- The fixed core of a flat drone motor: it carries the stator outside and the rotor's bearings inside.
- Datum: the housing face that it stands on. The housing has a recess 28 mm across and 2.4 mm deep, and four holes for M4 screws on a 36 mm circle, through a roof of 3.5 mm.
- Two 6802 bearings, 15 x 24 x 5 mm, have their lower faces at 0 and 12 mm.
- Stator: bore 58 mm, 10 mm high, underside at 6.5 mm. Windings stand out 2.3 mm at each end, from 32 to 39 mm radius, and need cooling air.
- The turning shaft's flange, 27 mm across, starts at 18 mm.
- Thrust 90 N upward, torque 3.5 N·m, tilting moment 8.3 N·m.
- Warm, damp air. 1,200 a year.

Both bearings must stay in line and tight. The tilting moment puts 8.3 / 0.012 = 690 N across each one. The base is turned from 7075-T6, a hard alloy for thin walls beside threads and pressed seats.

The seats are 23.98 mm, a press of 0.02 mm. Aluminium outgrows steel by about 0.02 mm on this diameter over 70 K, so the fit holds to about 90 °C, and retaining compound holds beyond that. The bearings go in from both ends against a shoulder of 21.5 mm bore. The top ends at 17.4 mm, 0.6 mm below the shaft's flange.

A pilot of 27.94 mm centres the 44 mm foot in the housing. The stator slides over a seat of 57.94 mm down to a 60 mm stop.

Four milled pockets lighten the base and open a way for air inside the stator. The 8 mm spokes between them stand over the screws and leave 2 mm of metal either side of each M4 thread, 9 mm deep.

The model, in CadQuery:

```python
"""Motor base."""

import math
import cadquery as cq

LEAD = 0.4  # lead-in chamfers
WINDOW_R = 3.5
STATOR_BORE = 58
STATOR_H = 10
STATOR_Z = 6.5
BASE_D, BASE_PILOT, BASE_PILOT_H, MOTOR_PCD, MOTOR_TAP = 44, 28, 1.5, 36, 9
CARRIER_Z, CARRIER_STOP, SHOULDER_D, BASE_TOWER_D = 5.5, 60, 21.5, 28
BASE_POCKET_R, BASE_SPOKE, BASE_FLOOR = (15, 27), 8, 3
BEARING_D = 24
BEARING_W = 5
BEARING_SPAN = 12
BEARING_TOP = BEARING_SPAN + BEARING_W
BEARING_PRESS = 0.02  # N7, tight to 90 C in the aluminium; pressed in wet with retaining compound, which holds beyond that


def sin(degrees):
    return math.sin(math.radians(degrees))


def cos(degrees):
    return math.cos(math.radians(degrees))


def polar(r, degrees):
    return r * cos(degrees), r * sin(degrees)


def ring_of(pcd):
    return [polar(pcd / 2, 45 + 90 * k) for k in range(4)]


def chamfered(points):
    """A contour of (r, z) or (r, z, chamfer) as plain corners."""
    out = []
    for k, p in enumerate(points):
        if len(p) == 2:
            out.append(p)
            continue
        for q in (points[k - 1], points[(k + 1) % len(points)]):
            way = cq.Vector(q[0] - p[0], q[1] - p[1]).normalized() * p[2]
            out.append((p[0] + way.x, p[1] + way.y))
    return out


STATOR_TOP, BEARING_SEAT = STATOR_Z + STATOR_H, BEARING_D - BEARING_PRESS
MOTOR_BASE = [
    (BEARING_SEAT / 2, -BASE_PILOT_H, LEAD), (BASE_PILOT / 2 - 0.03, -BASE_PILOT_H, LEAD), (BASE_PILOT / 2 - 0.03, 0), (BASE_D / 2, 0, LEAD), (BASE_D / 2, CARRIER_Z),
    (CARRIER_STOP / 2, CARRIER_Z), (CARRIER_STOP / 2, STATOR_Z), (STATOR_BORE / 2 - 0.03, STATOR_Z), (STATOR_BORE / 2 - 0.03, STATOR_TOP, LEAD),
    (BASE_TOWER_D / 2, STATOR_TOP), (BASE_TOWER_D / 2, BEARING_TOP + LEAD), (BEARING_SEAT / 2, BEARING_TOP + LEAD, LEAD),
    (BEARING_SEAT / 2, BEARING_SPAN), (SHOULDER_D / 2, BEARING_SPAN), (SHOULDER_D / 2, BEARING_W), (BEARING_SEAT / 2, BEARING_W),
]


def base_pocket():
    """The pocket on +x, between two straight ribs."""
    inner, outer = BASE_POCKET_R
    inner_angle, outer_angle = (45 - math.degrees(math.asin(BASE_SPOKE / 2 / r)) for r in BASE_POCKET_R)
    return (
        cq.Workplane("XY", origin=(0, 0, BASE_FLOOR))
        .moveTo(*polar(inner, -inner_angle))
        .lineTo(*polar(outer, -outer_angle))
        .threePointArc((outer, 0), polar(outer, outer_angle))
        .lineTo(*polar(inner, inner_angle))
        .threePointArc((inner, 0), polar(inner, -inner_angle))
        .close()
        .extrude(STATOR_TOP)
        .edges("|Z")
        .fillet(WINDOW_R)
    )


base = cq.Workplane("XZ").polyline(chamfered(MOTOR_BASE)).close().revolve(360, (0, 0, 0), (0, 1, 0))

pocket = base_pocket()
for k in range(4):
    base = base.cut(pocket.rotate((0, 0, 0), (0, 0, 1), 90 * k))

motor_holes = cq.Workplane("XY").pushPoints(ring_of(MOTOR_PCD))
base = base.cut(motor_holes.circle(2).extrude(MOTOR_TAP))
base = base.cut(cq.Workplane("XY").pushPoints(ring_of(MOTOR_PCD)).circle(1.65).extrude(STATOR_TOP))

result = base
```
